This strip holds the warp loops at one end of a hand loom, and the weaver can exchange it. Datum: inner face y = 0, top of the strip z = 0, mid-length x = 0. The warp pulls toward −y.

- It drops from above into a rebate with its back wall at y = 7, floor at z = −8.8 and ends at x = ±88. Within x = ±50.3 a pocket goes on down to z = −13.8 along the back wall; its front slopes at 45° from y = 1 to y = 6.
- Five M3 screws enter from behind at x = 0, ±40, ±80, z = −4.6. Their tips reach y = 2.1, the end two y = 0.7.
- Threads: 3.5 mm apart at most, over at least 150 mm; yarn to 1 mm.
- Nuts turning below sweep up to z = 3.5 and must clear the yarn.
- Load: 200 N in all, 10 N on any loop. Taut loops must stay on; slack ones lift off.
- 200 a year from a 3D-printing workshop; used indoors.

Thin teeth under a steady pull decide how this piece is printed. In PLA, solid, with the inner face on the bed, the layers run from the strip into the teeth, so no joint between layers crosses a tooth's root.

There are 59 teeth at 3 mm pitch, 1.4 mm thick at the foot and 1 mm at the tip, which leaves 1.6 mm slots. Each back slopes up to a notch 5 mm above the strip, under a hook: a taut loop slides in and stays. A 1 mm yarn then clears the nuts by about 0.7 mm. At 10 N a tooth sees about 5 MPa.

The pull tips the strip about its screws. A heel 100 mm long and 5 mm deep bears on the pocket's back and holds the screws to about 84 N each on average; its 45° front prints without support.

The screws thread into brass heat-set inserts in 4 mm seats, 6 mm deep. The end screws reach past that depth, so their holes run through at 3.2 mm.

The part in FreeCAD (millimetres):

```python
"""Comb. The inner face is y = 0, the floor between the teeth z = 0; the hooks point outward and keep the warp on."""

from math import radians, tan

import FreeCAD as App
import Part
from FreeCAD import Vector

ROD_HEIGHT = 7
BAR_HEIGHT = 21
TEETH, TOOTH_PITCH = 59, 3
TOOTH_FOOT, TOOTH_TIP = 1.4, 1  # thicknesses: a printed tooth needs the wider foot against a push from the side
TOOTH_HEIGHT, TOOTH_ROOT, TOOTH_REACH, TOOTH_ROUND = 7, 6.6, 7.4, 0.4
NECK, HOOK_ANGLE = 3, 12  # a taut loop slides into the notch under each hook
WARP_CLEAR = 1.5  # that notch's throat lies so far above the tips of the turning wings
COMB_LENGTH = (TEETH - 1) * TOOTH_PITCH + TOOTH_FOOT
COMB_WIDTH, COMB_DEPTH, COMB_EDGE = 7, 8.6, 0.3
HEEL_LENGTH, HEEL_DEPTH, HEEL_TIP = 100, 5, 1  # between the rods; it bears on the bar far below the screws
SCREW_SPAN = 160
TIP_BORE = 3.2
SCREWS = 5  # in each comb; those between the ends are blind, and keep it from bowing under the warp
SCREW_ROOF = 1.5
COUNTERBORE = 6.2
INSERT_SEAT, INSERT_LENGTH, INSERT_ROOM = 4, 5, 1  # M3 heat-set inserts, 4.6 over the knurl, flush with the comb's back
WING_SPAN = 35
SCREW_X = [SCREW_SPAN * (k / (SCREWS - 1) - 1 / 2) for k in range(SCREWS)]
END_X = (SCREW_X[0], SCREW_X[-1])
SCREW_DROP = SCREW_ROOF + COUNTERBORE / 2  # from the bar's top to the screws' axes
WARP_HEIGHT = ROD_HEIGHT + WING_SPAN / 2 + WARP_CLEAR
THROAT = WARP_HEIGHT - BAR_HEIGHT


def heel(back, top):
    """The section of the comb's heel and of its pocket; the 45 degree slope prints without support."""
    return [(back, top), (back - HEEL_TIP - HEEL_DEPTH, top), (back - HEEL_TIP, top - HEEL_DEPTH),
            (back, top - HEEL_DEPTH)]


def prism_x(section, length):
    """A (y, z) section extruded along x, centred on x = 0."""
    points = [Vector(-length / 2, y, z) for y, z in section]
    return Part.Face(Part.makePolygon(points + points[:1])).extrude(Vector(length, 0, 0))


def along_x(edge):
    return abs(edge.tangentAt(edge.FirstParameter).x) > 0.999


hook = THROAT + (TOOTH_REACH - NECK) * tan(radians(HOOK_ANGLE))
taper = Part.Face(Part.makePolygon([
    Vector(-TOOTH_FOOT / 2, 0, 0),
    Vector(TOOTH_FOOT / 2, 0, 0),
    Vector(TOOTH_TIP / 2, 0, TOOTH_HEIGHT),
    Vector(-TOOTH_TIP / 2, 0, TOOTH_HEIGHT),
    Vector(-TOOTH_FOOT / 2, 0, 0),
])).extrude(Vector(0, TOOTH_REACH, 0))
fin = prism_x([(0, 0), (TOOTH_ROOT, 0), (NECK, THROAT), (TOOTH_REACH, hook),
               (TOOTH_REACH, TOOTH_HEIGHT), (0, TOOTH_HEIGHT)], 2 * TOOTH_FOOT)
rounded = [e for e in fin.Edges if along_x(e) and e.CenterOfMass.z > 0.001]
fin = fin.makeFillet(TOOTH_ROUND, rounded).common(taper)
fins = [fin.translated(Vector((k - (TEETH - 1) / 2) * TOOTH_PITCH, 0, 0)) for k in range(TEETH)]

comb = Part.makeBox(COMB_LENGTH, COMB_WIDTH, COMB_DEPTH, Vector(-COMB_LENGTH / 2, 0, -COMB_DEPTH))
comb = comb.fuse(prism_x(heel(COMB_WIDTH, -COMB_DEPTH), HEEL_LENGTH)).removeSplitter()
back_edges = [e for e in comb.Edges if along_x(e) and abs(e.CenterOfMass.y - COMB_WIDTH) < 0.001]
comb = comb.makeChamfer(COMB_EDGE, back_edges)
comb = comb.multiFuse(fins).removeSplitter()

inward = Vector(0, -1, 0)
bores = [Part.makeCylinder(INSERT_SEAT / 2, INSERT_LENGTH + INSERT_ROOM, Vector(x, COMB_WIDTH, -SCREW_DROP), inward)
         for x in SCREW_X]
bores += [Part.makeCylinder(TIP_BORE / 2, COMB_WIDTH, Vector(x, COMB_WIDTH, -SCREW_DROP), inward)
          for x in END_X]
for bore in bores:
    comb = comb.cut(bore)

result = comb
Part.show(result)
```
